- Job: turn a gear case's output into the push and pull of a rod that moves a vehicle's dive planes.
- Output shaft: 15 mm; its seat starts 2 mm off the case's boss and is 25 long. It has two opposite seats for 5 × 5 × 22 keys, 3 deep, reaching from 0.5 to 22.5 along the seat.
- Rod: an M8 rod end whose 12 mm wide ball lies against the crank's outer face, held by an M8 screw.
- At the planes, the rod drives a lever with 50 mm between centres. Planes and output must turn through equal angles, up to 25° each way.
- Hardest stall: 46 N·m, in both directions.
- No slack, or the depth control hunts. It must come off to change the shaft seals.
- Flooded with sea water. 12 a year.

Equal angles call for a parallelogram, so this crank has the same 50 mm as the lever. At a stall the rod then sees 46 / 0.05 = 920 N, and 1,015 N at 25°.

The keys decide the thickness. At 20 mm, about 17 mm of each key's straight flank bears, 2 mm high. 46 N·m at a radius of 7.5 is 6.1 kN. If the keys share it two to one, the worse one presses with 4.1 kN / 34 mm² = 120 MPa, within 316's 205. A single key would see 180, with little left for shock.

The hub has a radius of 16, which leaves 6 mm outside the keyways. It tapers to a tip of radius 10 round a through M8 thread; 18 mm of thread holds the overhung ball screw well.

The outline is laser-cut from plate, the bore reamed to 15.02 and the keyways broached. An M6 set screw at right angles to the keys takes up the slack and holds the crank on; loosen it, and the crank slides off.

The model, in FreeCAD:

```python
"""Servo crank. Two keys: at the hardest stall, 46 N m, they press with 120 MPa if they share it unevenly, two to one.
The output shaft runs along z: z = 0 is the outer face, where the rod end's ball lies, and z = 20 faces the case."""

import FreeCAD as App
import Part
from FreeCAD import Vector
from math import acos, cos, degrees, radians, sin

THROW = 50
LEVER_T = 20
CRANK_HUB_R = 16
LEVER_TIP_R = 10
OUTPUT_D = 15
KEY = {5: (3, 2.3), 6: (3.5, 2.8)}  # DIN 6885: depth in shaft and hub
UP, DOWN = Vector(0, 0, 1), Vector(0, 0, -1)
HANDS = (1, -1)  # two opposite sides of the shaft, with a key on each


def polar(r, angle):
    return r * cos(radians(angle)), r * sin(radians(angle))


def cut_keyways(shape, d, w, count=1):
    keyway = Part.makeBox(d / 2 + KEY[w][1], w, 200, Vector(0, -w / 2, -100))
    return shape.cut([keyway.rotated(Vector(0, 0, 0), UP, i * 360 / count) for i in range(count)])


def lever_outline(hub_r):
    x, y = polar(1, degrees(acos((hub_r - LEVER_TIP_R) / THROW)))
    hub_low, hub_high = Vector(hub_r * x, -hub_r * y, 0), Vector(hub_r * x, hub_r * y, 0)
    tip_low = Vector(THROW + LEVER_TIP_R * x, -LEVER_TIP_R * y, 0)
    tip_high = Vector(THROW + LEVER_TIP_R * x, LEVER_TIP_R * y, 0)
    return Part.Face(Part.Wire([
        Part.LineSegment(hub_low, tip_low).toShape(),
        Part.Arc(tip_low, Vector(THROW + LEVER_TIP_R, 0, 0), tip_high).toShape(),
        Part.LineSegment(tip_high, hub_high).toShape(),
        Part.Arc(hub_high, Vector(-hub_r, 0, 0), hub_low).toShape(),
    ]))


def lever_holes(hub_r, d):
    bore_d = d + 0.02
    countersink = d + 1
    top = Vector(0, 0, LEVER_T)
    return [
        Part.makeCylinder(bore_d / 2, LEVER_T, top, DOWN),
        Part.makeCone(countersink / 2, bore_d / 2, (countersink - bore_d) / 2, top, DOWN),
        Part.makeCylinder(6 / 2, hub_r - d / 2 + 1, Vector(0, hub_r, LEVER_T / 2), Vector(0, -1, 0)),
        Part.makeCylinder(8 / 2, LEVER_T, Vector(THROW, 0, LEVER_T), DOWN),
    ]


hub_r = CRANK_HUB_R
d = OUTPUT_D
key = 5
keys = len(HANDS)

arm = lever_outline(hub_r).extrude(UP * LEVER_T)
for tool in lever_holes(hub_r, d):
    arm = arm.cut(tool)
arm = cut_keyways(arm, d, key, keys)

result = arm.removeSplitter()
Part.show(result)
```
